- Sound that enters a microphone capsule from behind must pass through this piece, which slows it and so makes the capsule directional.
- It lies in a plastic cup with a 24 mm bore. The space between the cup's floor and the metal plate above is 1 mm high.
- A 4 mm terminal passes through the middle.
- Sound arrives through six 2 mm ports in the floor, 7 mm from the centre. It leaves through holes in the plate, out to 11.3 mm radius.
- Aim for a flow resistance of about 350 Pa s/m as fitted, even over the whole area.
- No path may lead round it, and it must not rattle.
- One per capsule, 4,000 a year.

The resistance has to be spread evenly, so the pad covers the whole floor: a flat ring, 24 mm outside and 4 mm inside, cut to the nominal size of bore and terminal so that no open gap is planned at either edge.

I use felted foam, which is open-cell foam hot-pressed to a fifth of its thickness. Pressing closes the cells far enough to resist air in a thin layer.

The ring is 1.5 mm thick for a 1 mm space. Squeezed by a third, it stays against both faces and can't rattle. The resistance must be specified in that squeezed state: 350 kPa s/m² over 1 mm gives the 350 Pa s/m asked for. This needs measuring on each batch of foam.

A plain outline of one thickness can be die-cut from sheet.

The model, in FreeCAD:

```python
"""Damping pad."""

import FreeCAD as App
import Part
from FreeCAD import Vector

TERMINAL_D = 4
PAD_D = 24
PAD_T = 1.5

d = PAD_D
hole = TERMINAL_D
t = PAD_T

ring = Part.makeCylinder(d / 2, t).cut(Part.makeCylinder(hole / 2, t))

result = ring
Part.show(result)
```
